Four glowing arrowheads mark the corners of a passenger pod, and this is the lens for the front right one and, turned half round, the rear left. It is glued into a recess 0.9 mm deep in a painted nylon panel that curves in both directions. Seen from 39 degrees off the pod's side, the recess runs from 545 to 775 mm above the ground while the pod kneels, with its point at 668 mm, and its arms, 14.6 mm high at the upper end and 11.6 mm at the lower, widen toward that point. Windows behind it leave a ledge almost 3 mm wide along the arms, 12 mm of solid panel at the end of each arm, and four bridges 6 mm wide. A single 2 W lamp lights the white hollow behind, so the light must come out evenly. It may stand up to 1 mm proud of the panel, and gets rain and wiping.

A strip cut from flat sheet would have to be forced into a recess that curves both ways, and would pull at its glue. Printed in PA12, it has the panel's own curve from the start, and two pieces need no tool.

Left unpainted and dyed, thin nylon is translucent but not clear. That scatters the light of the one lamp and softens the shadows of the bridges behind, but does not hide them. Light spreads sideways in the lens by little more than its 1.6 mm thickness, and the middle of a 6 mm bridge is 3 mm from the nearest window, so bridges of that width right behind it show as four dark bars. The panel's designer is therefore asked, before the panel is made, to narrow them to 3 mm and bow them back to 10 mm behind the lens, where the light gets round them. Half a bridge's width over that distance is 1.5 / 10, so each takes only about 15% of the hollow's scattered light from the lens in front of it, with soft edges. Light straight from the lamp throws a sharper shadow, so the first panel is lit in the dark with its lens laid in. If a bar still shows, a white shade on the lamp must keep its direct light off the windows. A lens that ran out to the panel's edge would also stay dark for the last 10 mm or so of each arm, over solid panel. This one stops 9.3 mm short of that edge, and the panel's designer is asked to end the recess 9 mm short of it, so that only a 3 mm ledge is left past the windows.

The lens is 1.6 mm thick: 0.8 mm lies in the recess over a 0.1 mm glue line, and 0.8 mm stands proud, so the arrow also reads as a raised line when it is off. The outline is 0.3 mm smaller than the recess along the arms and at their ends, which lets it drop in after the panel has been painted.

The part in build123d (millimetres):

```python
"""Light strip right."""

import functools
import math
from build123d import *

WALL = 3  # printed and formed panels
HOOP = [
    (541, 470, 432, 0, 124, 430, 237, 372, 241, 280, 149, 280, 69, 345),
    (562, 517, 437, 0, 122, 437, 233, 363, 238, 280, 130, 280, 62, 345),
    (582, 565, 443, 0, 122, 443, 232, 352, 238, 280, 113, 280, 58, 345),
    (602, 615, 449, 0, 121, 449, 231, 341, 238, 280, 98, 280, 52, 345),
    (611, 662, 452, 0, 122, 452, 231, 330, 238, 280, 89, 280, 49, 345),
    (601, 706, 451, 0, 121, 451, 226, 313, 230, 280, 99, 280, 51, 345),
    (579, 750, 447, 0, 119, 445, 199, 307, 197, 282, 116, 282, 51, 344),
    (547, 800, 439, 0, 116, 434, 168, 324, 162, 298, 113, 298, 51, 343),
    (508, 855, 430, 0, 112, 422, 147, 346, 142, 320, 107, 319, 50, 340),
    (468, 910, 422, 0, 109, 413, 144, 351, 140, 326, 107, 323, 50, 335),
    (422, 972, 414, 6, 97, 397, 130, 341, 127, 316, 97, 313, 45, 328),
    (373, 1035, 405, 13, 85, 381, 117, 330, 114, 304, 88, 301, 40, 322),
    (323, 1095, 396, 20, 75, 365, 107, 318, 105, 292, 80, 290, 35, 315),
    (298, 1112, 392, 40, 70, 361, 110, 317, 112, 284, 70, 283, 30, 311),
    (264, 1122, 391, 62, 64, 365, 95, 320, 101, 280, 50, 280, 20, 309),
    (217, 1127, 393, 80, 56, 370, 85, 322, 91, 280, 32, 280, 12, 308),
    (145, 1130, 395, 88, 55, 372, 84, 322, 90, 280, 26, 280, 9, 308),
    (72, 1131, 395, 90, 55, 372, 84, 322, 90, 280, 25, 280, 9, 308),
    (0, 1131, 395, 90, 55, 372, 84, 322, 91, 280, 25, 280, 9, 308),
]
CREST = 18
SEAM = 0.5
BAND_CREASE, BAND_CROWN, BAND_RETURN, REVEAL = 0.36, 6, 12, 50
LAMP_Y, LAMP_WAY = 440, (0.8, 1, 0)  # the light strip is drawn at this y, as seen from the way that it faces
LAMP = [(660, 775), (778, 775), (919, 668), (752, 545), (670, 545)]  # its edges (x, z)
LAMP_INNER = [(655, 761), (748, 761), (865, 668), (740, 556), (665, 556)]
LAMP_T, LAMP_R = 0.8, 42  # it lies so deep in the skin, and stands as proud
LAMP_END = 9.3  # its arms stop so far short of the panel's edge, and their recess 9


def side_plane(y):
    """Sketch in (x, z) at y; its normal points to -y."""
    return Plane.XZ.offset(-y)


def face_of(edges):
    return Face(Wire(edges))


def eased(points, runs):
    """Edges along a polygon whose corners are eased over the given run."""
    edges, last = [], points[0]
    for before, corner, after, run in zip(points, points[1:], points[2:], runs):
        a, b = corner + (before - corner).normalized() * run, corner + (after - corner).normalized() * run
        edges += [Edge.make_line(last, a), Edge.make_bezier(a, corner, b)]
        last = b
    return edges + [Edge.make_line(last, points[-1])]


def eased_face(points, run):
    points = [Vector(*p) for p in points]
    return face_of(eased(points, [run] * len(points)) + [Edge.make_line(points[-1], points[0])])


def inset(points, depths):
    """An open polygon in XY with each side moved to its left by its depth."""
    normals = [Vector(0, 0, 1).cross(b - a).normalized() for a, b in zip(points, points[1:])]
    moved = [points[0] + normals[0] * depths[0]]
    for p, m, n, c, d in zip(points[1:], normals, normals[1:], depths, depths[1:]):
        mean, cos = (c + d) / 2, m.dot(n)
        if cos > 0.7:
            moved.append(p + (m + n) * (mean / (1 + cos)))
        else:
            moved.append(p + (m * (c - cos * d) + n * (d - cos * c)) / (1 - cos * cos))
    return moved + [points[-1] + normals[-1] * depths[-1]]


def hoop_row(s):
    """The hoop's sizes between two rows, on a smooth curve through all of them."""
    k = min(max(int(s), 0), CREST - 1)
    t, a, b = s - k, HOOP[k], HOOP[k + 1]

    def slope(i, j):
        before, after = (HOOP[m + 1][j] - HOOP[m][j] for m in (max(i - 1, 0), min(i, CREST - 1)))
        return 2 * before * after / (before + after) if before * after > 0 else 0

    return [(1 + 2 * t) * (1 - t) ** 2 * a[j] + t * (1 - t) ** 2 * slope(k, j) + t * t * (3 - 2 * t) * b[j] + t * t * (t - 1) * slope(k + 1, j)
            for j in range(len(a))]


@functools.cache
def hoop_section(s, panel):
    """The plane of a section, and the corners of one panel in it: the lime "band", the silver "cover" or the black "trim"."""
    x, z, y, tilt, *rest = hoop_row(s)
    plane = Plane(origin=(x, 0, z), x_dir=(math.cos(math.radians(tilt)), 0, math.sin(math.radians(tilt))),
                  z_dir=(-math.sin(math.radians(tilt)), 0, math.cos(math.radians(tilt))))
    edge, (seam, ridge, window, back, inner) = Vector(0, y), (Vector(*rest[k:k + 2]) for k in range(0, 10, 2))
    reveal = Vector(0.2 * seam.X - 4, y - REVEAL)
    hem = edge + (reveal - edge).normalized() * BAND_RETURN
    crease = edge + (seam - edge) * BAND_CREASE + Vector(0, BAND_CROWN)
    crown = (seam + ridge) / 2 + Vector(0, 0, 1).cross(ridge - seam) * 0.065
    corners = {"band": [seam, crease, edge, hem], "cover": [window, ridge, crown, seam], "trim": [hem, reveal, inner, back, window]}[panel]
    for end, near in ((0, 1), (-1, -2)):
        corners[end] += (corners[near] - corners[end]).normalized() * SEAM
    return plane, corners


def hoop_layer(s, panel, depth):
    """The panel's corners at a depth under its skin, measured square to the skin."""
    plane, corners = hoop_section(s, panel)
    (p0, c0), (p1, c1) = hoop_section(s - 0.3, panel), hoop_section(s + 0.3, panel)
    depths = []
    for k in range(len(corners) - 1):
        run = plane.to_local_coords(p1.from_local_coords((c1[k] + c1[k + 1]) / 2)) - plane.to_local_coords(p0.from_local_coords((c0[k] + c0[k + 1]) / 2))
        normal = Vector(0, 0, 1).cross(corners[k + 1] - corners[k]).normalized()
        depths.append(depth * min(math.hypot(1, run.dot(normal) / run.Z), 1.7))
    corners = inset(corners, depths)
    if panel == "trim":  # ends against the inside of the cover
        run = corners[-1] - corners[-2]
        corners[-1] -= run * ((corners[-1].X - hoop_layer(s, "cover", WALL)[1][0].X + 2.6 * SEAM) / run.X)
    else:  # band and cover are mitred
        end, near = (0, 1) if panel == "band" else (-1, -2)
        corners[end] += (corners[near] - corners[end]).normalized() * (0.42 * depth)
    return plane, corners


def hoop_wire(s, panel, top, bottom, past=0):
    shares = {"band": (0.12, 0.3), "cover": (0.4, 0.45), "trim": (0.4, 0.3, 0.3)}[panel]
    sides = []
    for depth in (top, bottom):
        plane, p = hoop_layer(s, panel, depth)
        runs = [share * min((b - a).length, (c - b).length) for a, b, c, share in zip(p, p[1:], p[2:], shares)]
        p[-1] += (p[-1] - p[-2]).normalized() * past
        sides.append((p, eased(p, runs)))
    (outer, outside), (inner, inside) = sides
    return plane * Wire([*outside, Edge.make_line(outer[-1], inner[-1]), *reversed(inside), Edge.make_line(inner[0], outer[0])])


def hoop_skin(panel, first, last, top=0, bottom=WALL, past=0):
    """The layer between two depths; past runs it on over the panel's last edge."""
    count = round(2 * (last - first))
    return Solid.make_loft([hoop_wire(first + (last - first) * k / count, panel, top, bottom, past) for k in range(count + 1)])


def lamp_prism(grow=0):
    face, way = eased_face(LAMP, LAMP_R) - eased_face(LAMP_INNER, 0.85 * LAMP_R), Vector(LAMP_WAY)
    return Solid.extrude(Pos(way * 25) * side_plane(LAMP_Y).location * (offset(face, grow) if grow else face).face(), way * -140)


@functools.cache
def make_light_strip_left():
    """A translucent lens, lit through the panel's windows by a lamp in the white hollow behind."""
    with BuildPart() as piece:
        add(hoop_skin("cover", 0.7, 7.4, -LAMP_T, LAMP_T, -LAMP_END))
        add(lamp_prism(), mode=Mode.INTERSECT)
    return piece.part


part = make_light_strip_left()

with BuildPart() as piece:
    add(part.mirror(Plane.XZ))

result = piece.part
```
